Two wheelbarrow legs lean outwards and try to spread when the barrow is set down. A tie between them is needed.

- Datum: the barrow's centre line. The tie lies against the legs' front limbs, 22 mm round tubes whose centres are 181 mm to each side, about 115 mm above the ground.
- It is welded to both, and must not stick out past the tubes' outer sides, where it would catch on things.
- Force: 425 N, pulling or pushing.
- Mud and wet cement land on it.
- 20,000 a year.

The force is small, so the cheapest stock section that is easy to weld will do. A 15 x 15 x 3 mm angle in S235 has 81 mm², so the direct stress is 425/81 = 5 MPa. The force acts at the tubes' centres, though, 16 mm from the angle's own centroid, and the bending of 425 x 16 = 6800 Nmm brings the worst edge to about 50 MPa, still only about a fifth of the 235 MPa yield. One flange lies flat on the tubes, which makes the welds easy to reach, and the other keeps the bar from bending between them. The limbs slope down and backward, so the bar goes on their rear side with the standing flange along its upper edge. That way it is open and has no hollow for water; the other way up, the two flanges would make a gutter for wet cement.

It is 374 mm long, so each end passes the centre of its tube by about 6 mm and stops 5 mm short of the outer side. Straight saw cuts are all it needs; the ends are brushed by hand and the bar is powder coated.

The part in CadQuery (millimetres):

```python
"""Cross bar.

The origin is on the barrow's centre line, at the angle's outer corner. x runs across the barrow,
y down the slope of the legs' front limbs, and z away from them, backward and up.
"""

from math import hypot, radians, tan
import cadquery as cq

OVAL_H = 38
OVAL_W = 20
NOSE_Y, NOSE_Z, TILT = -260, 218, 9  # middle of the nose loop; slope of the rails
RAIL_X, FORK_L = 78, 311  # the rails run parallel beside the wheel,
SPLAY = 11
TUBE_D = 22
LEG_AT, LEG_SPAN, LEG_LEAN, LEG_KNEE, LEG_R = 332, 247, 7, 30, 65
SHOE_T = 2.5
ANGLE_W, ANGLE_T, ANGLE_AT = 15, 3, 154  # cross bar, and its place below the knee
O, X, Y, Z = (0, 0, 0), (1, 0, 0), (0, 1, 0), (0, 0, 1)
RAILS = cq.Location((0, NOSE_Y, NOSE_Z)) * cq.Location(O, X, TILT)  # each run of the frame's right half lies along its own y
RAIL = RAILS * cq.Location((RAIL_X, FORK_L, 0)) * cq.Location(O, Z, -SPLAY)
LEG = cq.Plane(
    RAIL
    * cq.Location((0, LEG_AT, (OVAL_W - OVAL_H) / 2))
    * cq.Location(O, Y, -LEG_LEAN)
    * cq.Location((0, 0, -OVAL_W / 2))
    * cq.Location(O, Y, -90)
    * cq.Location(O, Z, 90)
)
FOOT_X = LEG_SPAN - LEG_R  # middle of the foot's bend, as deep as brings the shoe to the floor
FOOT_Y = (LEG_R * hypot(LEG.xDir.z, LEG.yDir.z) + TUBE_D / 2 + SHOE_T - LEG.toWorldCoords((FOOT_X, 0)).z) / LEG.yDir.z
TOE = cq.Vector(LEG_SPAN, FOOT_Y + LEG_R / tan(radians(LEG_KNEE / 2)), 0)
KNEE = cq.Vector(0, TOE.y - LEG_SPAN / tan(radians(LEG_KNEE)), 0)
SHIN = (LEG.toWorldCoords(TOE) - LEG.toWorldCoords(KNEE)).normalized()
CROSS_BAR = LEG.toWorldCoords(KNEE) + SHIN * ANGLE_AT
CROSS_BAR_L = 2 * round(CROSS_BAR.x + TUBE_D / 4)

bar = (
    cq.Workplane("YZ")
    .polyline([
        (0, 0),
        (ANGLE_W, 0),
        (ANGLE_W, ANGLE_T),
        (ANGLE_T, ANGLE_T),
        (ANGLE_T, ANGLE_W),
        (0, ANGLE_W),
    ])
    .close()
    .extrude(CROSS_BAR_L / 2, both=True)
)

result = bar
```
